A robot's forearm carries the wrist and two nested drive shafts on its axis. From its root face, the wrist's cross axis is 634 mm ahead.

Root: a ring with a 66 mm pilot, six M6 threads on 98 mm and a 5 mm dowel. A bearing holder is pressed into the same bore, to 12 mm deep.

Wrist: the hand is 58 mm wide and swings ±115° between two cheeks. Each cheek takes a unit with a 58 mm pilot and 70 mm flange, seated 36 mm off the centre plane, eight M3 on 64 mm. Bearing cartridges, 34 mm across, three M3 on 42 mm, sit 48 mm off the plane: 120 mm behind the cross axis on one side, 92.5 mm on the other. On the main axis a 30 × 7 mm bearing sits 150 mm behind it, and a 34 mm holder just behind the hand. Behind that bearing lies a 28 × 4 mm shaft seal. On each side a belt runs from the cartridge's shaft to the cross axis, tightened by an idler on an M4 screw 49 mm behind that axis. A cover closes each side.

Peak bending is 440 N m at the root and 270 N m 290 mm ahead. It must reach into fixtures. 1,000 a year.

Mass out here loads every joint behind it, so the forearm is cast in aluminium A356, and most of its skin is left as cast.

Between root and wrist it narrows to a tube 70 mm high with a 60 mm bore. At 270 N m that gives 270,000 / 15,500 = 17 MPa. A rib along each side stiffens it against sideways swings and makes it about 84 mm wide.

One core forms the whole inside. It is held at the root and in the fork, so the tube needs no extra holes. The fork's gap is cored narrow and milled to 60 mm, which leaves the hand 1 mm on each side. The cheeks are 18 mm thick and recessed, so that the 70 mm flanges seat at 36 mm.

The root flares to 126 mm to hold the 98 mm bolt circle. Tilt adds 4 × 440 / (6 × 0.098) = 3.0 kN to the most loaded M6. The screws lie in pockets, and from each a flute runs along the flare toward the wrist, so that a key reaches the screw in line.

The part in build123d (millimetres):

```python
"""Forearm. The origin lies on its main axis, 201 mm behind the root face, and the wrist is toward -X.
The wrist's cross axis, called axis 5 below, runs along Y at x = -835."""

import math
from bisect import bisect
from functools import cache
from itertools import accumulate
from typing import NamedTuple
from build123d import *

O, X, Y, Z = Vector(0, 0, 0), Vector(1, 0, 0), Vector(0, 1, 0), Vector(0, 0, 1)
PITCH = {3: 0.5, 4: 0.7, 5: 0.8, 6: 1, 8: 1.25, 10: 1.5, 12: 1.75, 14: 1, 23: 1, 32: 1.5}
CLEAR = {3: 3.4, 4: 4.5, 5: 5.5, 6: 6.6, 8: 9, 10: 11}
POINT = 140  # angle of a drill's point
LEAD_IN = 0.5
DRAFT = 1.5
STOCK = 3  # on cast faces that are machined


def polar(radius, angle):
    return radius * math.cos(math.radians(angle)), radius * math.sin(math.radians(angle))


def spaced(count, first=0):
    return [first + 360 * k / count for k in range(count)]


def ring(centre, axis, across, angles):
    """Points on a bolt circle. Angles run from X to Y, from X to Z or from Y to Z."""
    u, v = (Y, Z) if axis.X else (X, Z) if axis.Y else (X, Y)
    return [Vector(centre) + u * a + v * b for a, b in (polar(across / 2, angle) for angle in angles)]


def facing(at, out, x=None):
    return Plane(at, x_dir=x or (Y if abs(out.X) > 0.5 else X), z_dir=out)


def on(at, out, x=None, turn=0):
    """The place of a piece whose own z axis points along out."""
    return Location(facing(at, out, x)) * Rot(0, 0, turn)


def side(y):
    """The sketch plane (x, z) at y."""
    return Plane.XZ.offset(-y)


class Holes(NamedTuple):
    """Like holes: their mouths, the way out of them, diameter and depth."""
    at: list
    out: Vector
    d: float
    depth: float
    kind: str = "drill"  # or tap, ream, flat
    blind: bool = False

    @property
    def core(self):
        return {"tap": round((self.d - PITCH.get(self.d, 0)) * 20) / 20, "ream": self.d - 0.2}.get(self.kind, self.d)

    @property
    def drilled(self):
        return self.depth + {"tap": 3 * PITCH.get(self.d, 0), "ream": 1}.get(self.kind, 0) * self.blind

    @property
    def floors(self):
        return [Vector(p) - self.out * self.depth for p in self.at]


class Round(NamedTuple):
    """A turned shape, outside and inside, each as station, diameter, station, diameter, ..., station."""
    outside: tuple
    inside: tuple = ()
    edge: float = 0.3
    ramp: float = 0  # length of a lip's lead-in, at the first station


FOREARM_LENGTH = 835
WRIST_AT = Vector(-FOREARM_LENGTH, 0, 0)
BEARINGS = {"626": (6, 19, 6), "6700": (10, 15, 4), "6800": (10, 19, 5), "6803": (17, 26, 5), "6807": (35, 47, 7), "6811": (55, 72, 9), "6903": (17, 30, 7),
            "RB2508": (25, 41, 8)}
SPRINGS = {"Gear spring": (4, 11), "Tube spring": (3.5, 21)}
SPRING_BORE = 21.5
NECK_D = 126
WRIST_COVER_SCREWS = [(x, way * y, way * angle) for x, y, angle in ((13, 41, 90), (89, 39.7, 84), (148, 31, 63)) for way in (1, -1)]
ROOT_FACE, ROOT_PILOT = 201, 66
ROOT_CIRCLE, ROOT_ANGLES, ROOT_SEAT = 98, spaced(6, 30), 220
ROOT_SLOT, ROOT_SLOT_FLOOR, FLUTE_D, FLUTE_RUN, FLUTE_LIFT = (24, 8), 43, 12, (2.5, 122.5), 0.5  # the pocket of each root screw, and the flute that leads to it
ROOT_HOLES = Holes(ring(-X * ROOT_FACE, X, ROOT_CIRCLE, ROOT_ANGLES), X, CLEAR[6], ROOT_SEAT - ROOT_FACE)
ROOT_DOWEL, RING_DOWEL = (Holes(ring(way * ROOT_FACE, way, ROOT_CIRCLE, [0]), out, 5, 7, "ream", True) for way, out in ((-X, X), (Z, Z)))
FOREARM_ROWS = [(-885, 57, 47.5, 8), (-780, 57, 47.5, 8), (-730, 57, 46.5, 7), (-690, 55, 45.5, 4.8), (-650, 48, 44, 3), (-610, 41, 41, 2.3), (-565, 36.5, 36.5, 2),
                (-490, 35, 35, 2), (-400, 36, 36, 2), (-350, 38, 38, 2), (-300, 42, 42, 2), (-255, 50, 50, 2), (-232, 56, 56, 2), (-214, 62, 62, 2)]
RIDGE_ROWS = [(-655, 44, 22, 2), (-600, 44, 19, 2), (-500, 42, 16, 2), (-400, 43, 16, 2), (-300, 49, 17, 2), (-250, 56, 19, 2), (-216, 60, 20, 2)]
FOREARM_BORE = [(214, 30), (226, 36), (290, 34), (350, 32), (400, 30), (565, 30), (610, 34), (668, 36)]  # station, radius
FOREARM_PADS = [(-328, 22, 42), (-692, 36, 49)]  # x, length, top
PAD_TAPS = [Holes([(x + way * (length / 2 - 6), 0, top) for way in (-1, 1)], Z, 4, 4, "tap", True) for x, length, top in FOREARM_PADS]
FORK_R, FORK_HALF, FORK_GAP, THROAT = 48, 48, 30, 56
FORK_CORNER, FORK_STOCK = 8, 2  # the gap is cored narrow and milled
GEAR_ROOM = (68, 146, 38, 39)  # from, to behind axis 5; half width, half height
CHEEK_BORE, CHEEK_RECESS, CHEEK_SEAT, CHEEK_CIRCLE = 58, 71, 36, 64
BEND_APEX, TWIST_APEX = 120, 92.5  # side shafts behind axis 5
CARTRIDGE_BORE, CARTRIDGE_CIRCLE, CARTRIDGE_ANGLES = 34, 42, (0, 105, 255)  # no screw stands under a belt
TUBE_BEARING_AT, TUBE_SEAL_FLOOR, FRONT_TUBE_SEAL = 150, 164, (22, 28, 4)  # behind axis 5
WRIST_SIDES = ((-Y, BEND_APEX), (Y, TWIST_APEX))
IDLER_AT, IDLER_HEIGHTS, IDLER_THROW = 52, (11.5, 13.7), 3  # each idler gives 1.5 mm of belt or takes up 2
CHEEK_TAPS = [Holes(ring(WRIST_AT + out * CHEEK_SEAT, Y, CHEEK_CIRCLE, spaced(8)), out, 3, CHEEK_SEAT - FORK_GAP, "tap") for out, _ in WRIST_SIDES]
CARTRIDGE_TAPS = [Holes(ring(WRIST_AT + X * apex + out * FORK_HALF, Y, CARTRIDGE_CIRCLE, CARTRIDGE_ANGLES), out, 3, 6, "tap", True) for out, apex in WRIST_SIDES]
COVER_TAPS = [Holes([WRIST_AT + Vector(x, 0, z) + out * FORK_HALF for x, z, _ in WRIST_COVER_SCREWS], out, 3, 6, "tap", True) for out, _ in WRIST_SIDES]
IDLERS_AT = [(WRIST_AT + Vector(IDLER_AT, 0, high), out) for (out, _), high in zip(WRIST_SIDES, IDLER_HEIGHTS)]
IDLER_TAPS = [Holes([at - X * IDLER_THROW + out * FORK_HALF], out, 4, 8, "tap", True) for at, out in IDLERS_AT]
WRIST_GREASE = Holes([WRIST_AT + Vector(x, 0, -47) for x in (80, 130)], -Z, 8, 8, "tap")  # inlet and vent
BEND_ZERO_R = 41  # a pin through the far cheek finds the hand in line with the forearm
CHEEK_ZERO_HOLE = Holes([WRIST_AT + Vector(0, FORK_HALF, -BEND_ZERO_R)], Y, 4, FORK_HALF - FORK_GAP + FORK_STOCK, "ream")
THROAT_TAP = Holes([WRIST_AT + Vector(62, -FORK_HALF, 0)], -Y, 5, FORK_HALF - CARTRIDGE_BORE / 2, "tap")
TUBE_SHOULDER, ROOT_BEARING_AT = FOREARM_LENGTH - TUBE_BEARING_AT - BEARINGS["6903"][2], 205.5
TUBE_SPRING_AT = ROOT_BEARING_AT + BEARINGS["6803"][2]
FLOAT_BORE = BEARINGS["6803"][1] + 0.02  # F7 as turned: it closes to H7 when the seat is pressed into the forearm
ROOT_BEARING_SEAT = Round((ROOT_BEARING_AT, ROOT_PILOT + 0.06, 213, 34, 216.5), (ROOT_BEARING_AT, FLOAT_BORE, TUBE_SPRING_AT + SPRINGS["Tube spring"][0], SPRING_BORE, 216.5), 0.5)


def spin(points, at=O, along=Z, mode=Mode.ADD, corners=()):
    """Revolves an outline of (radius, station); corners: (point, radius) to round."""
    across = facing(at, along).x_dir
    with BuildSketch(Plane(at, x_dir=across, z_dir=across.cross(along))) as half:
        with BuildLine():
            Polyline(*points, close=True)
        make_face()
        for point, radius in corners:
            fillet(half.vertices().sort_by_distance(point)[0], radius)
    revolve(half.sketch.faces(), Axis(at, along), mode=mode)


def rod(at, along, d, start, end, mode=Mode.ADD):
    add(Solid.make_cylinder(d / 2, end - start, facing(Vector(at) + along * start, along)), mode=mode)


def seat(mouth, out, d, depth):
    """A machined bore with its lead-in."""
    r = d / 2
    spin([(0, -depth), (r, -depth), (r, -LEAD_IN), (r + LEAD_IN, 0), (0, 0)], Vector(mouth), out, Mode.SUBTRACT)


def face_off(at, out, wide, high, deep=2 * STOCK):
    """Takes the stock off a cast face."""
    with Locations(facing(at, out)):
        Box(wide, high, deep, align=(Align.CENTER, Align.CENTER, Align.MIN), mode=Mode.SUBTRACT)


def drill(*groups):
    for holes in groups:
        r, core = holes.d / 2, holes.core / 2
        if holes.blind:
            tip = holes.drilled + core / math.tan(math.radians(POINT / 2))
            end = [(r, holes.depth), (core, holes.depth), (core, holes.drilled), (0, tip)]
        else:
            depth = holes.depth + LEAD_IN * (holes.kind != "flat")
            end = [(r, depth), (0, depth)]
        half = Face(Wire.make_polygon([(x, 0, -z) for x, z in dict.fromkeys([(0, -LEAD_IN), (r, -LEAD_IN), *end])]))
        tool = Solid.revolve(half, 360, Axis.Z)
        add([tool.moved(on(p, holes.out)) for p in holes.at], mode=Mode.SUBTRACT)


def hull(corners, inset=0):
    """The face inside a band drawn round circles (x, y, radius), listed anticlockwise; a negative radius is a hollow."""
    circles = [(Vector(x, y), r - inset) for x, y, r in corners]
    pairs = list(zip(circles, circles[1:] + circles[:1]))
    ways = [math.degrees(math.atan2((b - a).Y, (b - a).X) - math.acos((p - q) / (b - a).length)) for (a, p), (b, q) in pairs]
    edges = []
    for k, ((a, p), (b, q)) in enumerate(pairs):
        sweep = (ways[k] - ways[k - 1]) % 360 - 360 * (p < 0)
        edges.append(Edge.make_three_point_arc(*(a + Vector(polar(p, ways[k] - sweep * part)) for part in (1, 0.5, 0))))
        edges.append(Edge.make_line(a + Vector(polar(p, ways[k])), b + Vector(polar(q, ways[k]))))
    return Face(Wire(edges))


def drafted(corners, plane, root, end, mode=Mode.ADD, inset=0, taper=DRAFT):
    """A prism with draft between two offsets of a plane; it has its size at the end and grows toward the root."""
    grow = abs(end - root) * math.tan(math.radians(taper))
    loft([plane.offset(root) * hull(corners, inset - grow), plane.offset(end) * hull(corners, inset)], ruled=True, mode=mode)


def section(x, half, low, mid, high, power):
    """The outline of a link across x; power 2 is an ellipse and 8 nearly square. Both halves lean in from the parting y = 0."""
    edges, slope = [], math.tan(math.radians(DRAFT)) * min(power - 2, 1)
    for way in (1, -1):
        fine = []
        for k in range(401):
            c, s = polar(1, 180 * k / 400)
            out = half * abs(s) ** (2 / power) if 0 < k < 400 else 0
            reach = (high - mid if c > 0 else mid - low) - slope * out
            fine.append(Vector(x, way * out, mid + reach * math.copysign(abs(c) ** (2 / power), c)))
        run = [0, *accumulate((b - a).length for a, b in zip(fine, fine[1:]))]
        spots = [(bisect(run, run[-1] * k / 20) - 1, run[-1] * k / 20) for k in range(1, 20)]
        points = [fine[0], *(fine[i] + (fine[i + 1] - fine[i]) * ((s - run[i]) / (run[i + 1] - run[i])) for i, s in spots), fine[-1]]
        ends = [Vector(0, turn * way, -slope).normalized() * (run[-1] / 20) for turn in (1, -1)]
        edges.append(Edge.make_spline(points, ends, parameters=list(range(21)), scale=False))
    return Wire(edges)


def sculpted(rows, count):
    """A smooth solid through rows, lofted at even steps on curves that never overshoot them."""
    rates = [[(v - u) / (b[0] - a[0]) for u, v in zip(a, b)] for a, b in zip(rows, rows[1:])]
    slopes = [rates[0], *([2 * p * q / (p + q) if p * q > 0 else 0 for p, q in zip(a, b)] for a, b in zip(rates, rates[1:])), rates[-1]]
    wires, stations = [], [row[0] for row in rows]
    for i in range(count):
        x = stations[0] + i * (stations[-1] - stations[0]) / (count - 1)
        k = min(bisect(stations, x), len(rows) - 1) - 1
        h = stations[k + 1] - stations[k]
        t = (x - stations[k]) / h
        wires.append(section(*((1 + 2 * t) * (1 - t) ** 2 * a + t * (1 - t) ** 2 * h * p + t * t * (3 - 2 * t) * b + t * t * (t - 1) * h * q
                               for a, b, p, q in zip(rows[k], rows[k + 1], slopes[k], slopes[k + 1]))))
    return Solid.make_loft(wires)


def centred(rows):
    return [(x, half, -high, 0, high, power) for x, half, high, power in rows]


@cache
def forearm_skin():
    with BuildPart() as skin:
        add(sculpted(centred(FOREARM_ROWS), 46))
        with BuildPart(mode=Mode.INTERSECT):
            for way in (1, -1):
                drafted([(WRIST_AT.X, 0, FORK_R - 1), (WRIST_AT.X + 200, 0, 90)], side(0), 0, way * (FORK_HALF + 2))
            rod(O, -X, 200, ROOT_FACE, FOREARM_LENGTH - 220)
        add(sculpted(centred(RIDGE_ROWS), 20))
        lip = (NECK_D / 2, ROOT_SEAT - 1)
        spin([(0, ROOT_FACE - STOCK), (NECK_D / 2, ROOT_FACE - STOCK), lip, (50, ROOT_SEAT + 12), (0, ROOT_SEAT + 12)], O, -X, corners=[(lip, 6)])
        for x, length, top in FOREARM_PADS:
            drafted([(x - length / 2 + 7, 0, 7), (x + length / 2 - 7, 0, 7)], Plane.XY, top - 8, top + 1.5, taper=0)
    return skin.part


def fork_gap(stock=0):
    with BuildPart() as gap:
        with Locations(WRIST_AT):
            Box(2 * (THROAT - stock), 2 * (FORK_GAP - stock), 3 * FORK_R)
        fillet(gap.edges().filter_by(Axis.Z).group_by(Axis.X)[-1], FORK_CORNER)
    return gap.part


@cache
def forearm_room():
    with BuildPart() as room:
        bore = [(r, station) for station, r in FOREARM_BORE]
        spin([(0, ROOT_FACE - 2 * STOCK), (bore[0][0], ROOT_FACE - 2 * STOCK), *bore, (0, bore[-1][1])], O, -X, corners=[(bore[-1], 8)])
        start, end, half_wide, half_high = GEAR_ROOM
        with BuildPart() as gears:
            with Locations(WRIST_AT + X * (start + end) / 2):
                Box(end - start, 2 * half_wide, 2 * half_high)
            fillet(gears.edges().filter_by(Axis.X), 14)
        add(fork_gap(FORK_STOCK))
        rod(WRIST_AT, X, FRONT_TUBE_SEAL[1] - 2 * STOCK, 0, 180)
    return room.part


def root_pocket(angle):
    """The plane on the floor of a root screw's pocket, with x toward the wrist."""
    out = Vector(0, *polar(1, angle))
    return Plane(out * ROOT_SLOT_FLOOR - X * (ROOT_SEAT + ROOT_SLOT[1] / 2), x_dir=-X, z_dir=out)


def cheek_bores(out, apex):
    return {"recess": (WRIST_AT + out * FORK_HALF, out, CHEEK_RECESS, FORK_HALF - CHEEK_SEAT),
            "cartridge": (WRIST_AT + X * apex + out * FORK_HALF, out, CARTRIDGE_BORE, FORK_HALF - GEAR_ROOM[2] + 1)}


ROOT_BORE = (-X * ROOT_FACE, X, ROOT_PILOT, ROOT_BEARING_SEAT.outside[2] - ROOT_FACE)
THROAT_BORES = [Holes([WRIST_AT + X * start], -X, d, end - start, "flat") for d, start, end in (
    (42, THROAT, THROAT + 1), (CARTRIDGE_BORE, THROAT + 1, GEAR_ROOM[0] + 1),
    (BEARINGS["6903"][1], GEAR_ROOM[1], FOREARM_LENGTH - TUBE_SHOULDER), (FRONT_TUBE_SEAL[1], FOREARM_LENGTH - TUBE_SHOULDER, TUBE_SEAL_FLOOR),
    (25, TUBE_SEAL_FLOOR, TUBE_SEAL_FLOOR + 5))]

with BuildPart() as forearm:
    add(forearm_skin())
    add(forearm_room(), mode=Mode.SUBTRACT)
    add(fork_gap(), mode=Mode.SUBTRACT)
    face_off(-X * ROOT_FACE, X, 200, 200)
    seat(*ROOT_BORE)
    for angle in ROOT_ANGLES:
        floor = root_pocket(angle)
        with BuildSketch(floor):
            SlotOverall(*ROOT_SLOT, rotation=90)
        extrude(amount=25, mode=Mode.SUBTRACT)
        with BuildPart(mode=Mode.SUBTRACT) as flute:
            with BuildSketch(floor.offset(FLUTE_LIFT)):
                SlotCenterPoint((sum(FLUTE_RUN) / 2, 0), (FLUTE_RUN[0], 0), FLUTE_D)
            extrude(amount=25)
            fillet(flute.faces().sort_by(Axis(O, floor.z_dir))[0].edges(), FLUTE_D / 2 - 1)
    for x, length, top in FOREARM_PADS:
        face_off((x, 0, top), Z, length + 2, 16)
    for out, apex in WRIST_SIDES:
        face_off(WRIST_AT + out * FORK_HALF, out, 420, 120)
        for bore in cheek_bores(out, apex).values():
            seat(*bore)
    rod(WRIST_AT, Y, CHEEK_BORE, -FORK_HALF, FORK_HALF, Mode.SUBTRACT)
    drill(*THROAT_BORES, ROOT_HOLES, *PAD_TAPS, *CHEEK_TAPS, *CARTRIDGE_TAPS, *COVER_TAPS, *IDLER_TAPS, WRIST_GREASE, THROAT_TAP,
          ROOT_DOWEL, CHEEK_ZERO_HOLE)

result = forearm.part
```
